Inside a ball screw slide, one block rolls between two fixed raceways and carries the nut and the table. Heights are from the base, widths from the middle.

- Balls, 4 mm: loaded rows at ±24, returning through the block at ±15, all at height 11.5.
- Channel: walls at ±24.5, floor at 5.5.
- Nut: body 28, axis at height 32, four M4 on a 38 circle, 30 degrees off level, on one end. Its grease hole is on top, 35 in from that end.
- Table: seats at 51; four M5 at ±14.5 by ±9 along; 4 mm dowels at 15 by ±19. Grease arrives on this face, from the middle out to ±18, for the nut and both returns.
- Ball caps on both ends: M3 at ±5.5, 2 mm pegs at ±10.3, height 11.5.
- End stops meet its ends, 70 apart.

It sees 500 N down with 29 N m of pitch, about 150 N on the worst ball. Build rate: 1,000 yearly.

Only the raceways need to be hard, while the threads should stay tough. So the block is milled soft from 16MnCr5, case hardened along the raceways, and ground there.

Each groove is a gothic arch of 2.08 mm radius that meets the ball at 45 degrees, so a row holds both up and down. Over the last 5 mm the groove falls away, by 0.3 mm at the mouth, and balls take their load gradually.

The foot is 47 wide, 1 mm off each wall; above it the block narrows to 41. Return bores are 4.4 mm, so the balls run free. The nut's bore is 28.4 mm, which lets the nut centre itself on the screw before it is tightened.

Grease goes down a central hole to the nut and down two 3.2 mm drillings at ±16.8 to the returns. These pass the nut's bore with 1 mm of wall.

The part in FreeCAD (millimetres):

```python
"""Slider."""

import math
import FreeCAD as App
import Part
from FreeCAD import Vector

PITCH = {2.5: 0.45, 3: 0.5, 4: 0.7, 5: 0.8, 6: 1}
TAP_DRILL = {2.5: 2.05, 3: 2.5, 4: 3.3, 5: 4.2, 6: 5}
DOWEL_D = 4
DOWEL_DEEP, DOWEL_PRESS = 6.5, 0.02
LEAD_IN, BORE_LEAD_IN = 0.3, 0.5
AXIS_Z = 32
BALL_D, BALL_X, BALL_Z = 4, 24, 11.5  # BALL_D: the ball that the ground raceways take without play
GROOVE_R, CONTACT = 0.52 * BALL_D, 45
FLANK = 23  # degrees of flank to each side of a contact; a bevel keeps the ball off the lip, and a furrow off the bottom
CROWN = ((0.3, 0), (0.03, 1.5), (-0.01, 6))  # the slider's raceways fall away at their ends: by how much, how far in
FURROW_W = 1.587
SLIDER_FURROW_X = 22.1  # centre of the furrow's round bottom; the furrow holds grease
TURN_R = 4.5
RETURN_D = 4.4
RETURN_X = BALL_X - 2 * TURN_R
NUT_D = 28
NUT_BORE = NUT_D + 0.4  # lets the nut centre itself on the screw before its screws are tightened
FLANGE_PCD = 38
FLANGE_ANGLE = 30
SLIDER_L, SLIDER_W, SLIDER_TOP = 70, 41, 51
RACE_W, RACE_H, SLIDER_ROOT = 47, 10, 0.762
CAP_SCREW_X = 5.5
PEG_X = 10.3
PEG_D = 2
PEG_L = 2
PEG_HOLE = PEG_D + 0.1
SLIDER_TAP = 7.5
GREASE_D, GREASE_X, GREASE_DEEP = 3.2, 16.8, 37.8
TABLE_SCREW_X = 14.5
TABLE_SCREW_Y = 9
TABLE_DOWEL_X, TABLE_DOWEL_Y = 15, 19


def sin(degrees):
    return math.sin(math.radians(degrees))


def cos(degrees):
    return math.cos(math.radians(degrees))


def tan(degrees):
    return math.tan(math.radians(degrees))


def four(a, b):
    return [(a, b), (-a, b), (-a, -b), (a, -b)]


SIDES = (1, -1)
FLANGE_HOLES = four(FLANGE_PCD / 2 * cos(FLANGE_ANGLE), FLANGE_PCD / 2 * sin(FLANGE_ANGLE))
TABLE_SCREWS = four(TABLE_SCREW_X, TABLE_SCREW_Y)
TABLE_DOWELS = [(TABLE_DOWEL_X, s * TABLE_DOWEL_Y) for s in SIDES]
ARCH_SHIFT = (GROOVE_R - BALL_D / 2) * cos(CONTACT)
BEVEL_TIP = BALL_D / 2 * cos(FLANK) / cos(CONTACT)
Y, Z = Vector(0, 1, 0), Vector(0, 0, 1)


def facing(normal, points, tool):
    """Copies of a tool, placed at points in a face with this outward normal."""
    turn = App.Rotation(Z, normal)
    return [tool.transformed(App.Placement(Vector(*p), turn).toMatrix()) for p in points]


def sunk(size, d):
    """A 90 degree chamfer or countersink, size across, at the mouth of a hole d."""
    depth = (size - d) / 2
    return Part.makeCone(d / 2, size / 2, depth, Vector(0, 0, -depth))


def bored(d, depth, lead=0):
    hole = Part.makeCylinder(d / 2, depth, Vector(0, 0, -depth))
    if lead:
        hole = hole.fuse(sunk(d + 2 * lead, d))
    return hole


def drilled(d, depth):
    point = d / 2 / tan(59)
    return bored(d, depth).fuse(Part.makeCone(0, d / 2, point, Vector(0, 0, -depth - point)))


def tapped(d, depth):
    return drilled(TAP_DRILL[d], depth + 3 * PITCH[d]).fuse(bored(d, depth))


def reamed(d, depth):
    return drilled(d - 0.2, depth + 1).fuse(bored(d, depth, LEAD_IN))


def gothic_groove(ball, side, furrow):
    """The section of a raceway round a ball's centre, with its bevelled lips and its furrow; it lies to that side of the ball."""
    def at(u, w):
        return Vector(ball[0] + side * u, -SLIDER_L / 2, ball[1] + w)

    def on_arch(angle, half):
        return at(GROOVE_R * cos(angle) - ARCH_SHIFT, half * (GROOVE_R * sin(angle) - ARCH_SHIFT))

    r = FURROW_W / 2
    # the arch runs from the bevel to the furrow
    lip = CONTACT + math.degrees(math.acos((BEVEL_TIP * cos(CONTACT) + GROOVE_R - BALL_D / 2) / GROOVE_R))
    bottom = math.degrees(math.asin((r + ARCH_SHIFT) / GROOVE_R))
    middle = (lip + bottom) / 2
    edges = [
        Part.LineSegment(at(0, BEVEL_TIP), on_arch(lip, 1)),
        Part.Arc(on_arch(lip, 1), on_arch(middle, 1), on_arch(bottom, 1)),
        Part.LineSegment(on_arch(bottom, 1), at(furrow, r)),
        Part.Arc(at(furrow, r), at(furrow + r, 0), at(furrow, -r)),
        Part.LineSegment(at(furrow, -r), on_arch(bottom, -1)),
        Part.Arc(on_arch(bottom, -1), on_arch(middle, -1), on_arch(lip, -1)),
        Part.LineSegment(on_arch(lip, -1), at(0, -BEVEL_TIP)),
        Part.LineSegment(at(0, -BEVEL_TIP), at(0, BEVEL_TIP)),
    ]
    return Part.Face(Part.Wire([e.toShape() for e in edges]))


def groove_end(steps):
    """The funnel at the end of a raceway, about the balls' path; its mouth lies on z = 0."""
    cones = [
        Part.makeCone(BALL_D / 2 + fall_in, BALL_D / 2 + fall, depth_in - depth, Vector(0, 0, -depth_in))
        for (fall, depth), (fall_in, depth_in) in zip(steps, steps[1:])
    ]
    return cones[0].multiFuse(cones[1:])


race = Part.makeBox(RACE_W, SLIDER_L, RACE_H, Vector(-RACE_W / 2, -SLIDER_L / 2, BALL_Z - RACE_H / 2))
body = Part.makeBox(SLIDER_W, SLIDER_L, SLIDER_TOP - BALL_Z, Vector(-SLIDER_W / 2, -SLIDER_L / 2, BALL_Z))
slider = race.fuse(body).removeSplitter()
shoulders = [
    e for e in slider.Edges
    if e.BoundBox.YLength > SLIDER_L - 1
    and BALL_Z < e.CenterOfMass.z < AXIS_Z
    and abs(e.CenterOfMass.x) < SLIDER_W / 2 + 1
]
slider = slider.makeFillet(SLIDER_ROOT, shoulders)

for s in SIDES:
    groove = gothic_groove((s * BALL_X, BALL_Z), -s, BALL_X - SLIDER_FURROW_X)
    slider = slider.cut(groove.extrude(Vector(0, SLIDER_L, 0)))

# the nut's bore and the return bores go right through, with a lead-in at each end
half = SLIDER_L / 2
holes = facing(Y, [(0, half, AXIS_Z)], bored(NUT_BORE, SLIDER_L, BORE_LEAD_IN))
holes += facing(Y, [(s * RETURN_X, half, BALL_Z) for s in SIDES], bored(RETURN_D, SLIDER_L, LEAD_IN))
for hole in holes:
    slider = slider.cut(hole)
holes = facing(-Y, [(0, -half, AXIS_Z)], sunk(NUT_BORE + 2 * BORE_LEAD_IN, NUT_BORE))
holes += facing(-Y, [(s * RETURN_X, -half, BALL_Z) for s in SIDES], sunk(RETURN_D + 2 * LEAD_IN, RETURN_D))

for end in SIDES:
    y = end * SLIDER_L / 2
    normal = Vector(0, end, 0)
    holes += facing(normal, [(s * BALL_X, y, BALL_Z) for s in SIDES], groove_end(CROWN))
    holes += facing(normal, [(s * CAP_SCREW_X, y, BALL_Z) for s in SIDES], tapped(3, SLIDER_TAP))
    holes += facing(normal, [(s * PEG_X, y, BALL_Z) for s in SIDES], drilled(PEG_HOLE, PEG_L + 1))
holes += facing(Y, [(x, SLIDER_L / 2, AXIS_Z + z) for x, z in FLANGE_HOLES], tapped(4, SLIDER_TAP))
holes += facing(Z, [(x, y, SLIDER_TOP) for x, y in TABLE_SCREWS], tapped(5, SLIDER_TAP))
holes += facing(Z, [(x, y, SLIDER_TOP) for x, y in TABLE_DOWELS], reamed(DOWEL_D - DOWEL_PRESS, DOWEL_DEEP))
holes += facing(Z, [(s * GREASE_X, 0, SLIDER_TOP) for s in SIDES], drilled(GREASE_D, GREASE_DEEP))  # grease to the return bores
holes += facing(Z, [(0, 0, SLIDER_TOP)], bored(GREASE_D, SLIDER_TOP - AXIS_Z))  # grease to the nut
for hole in holes:
    slider = slider.cut(hole)

result = slider
Part.show(result)
```
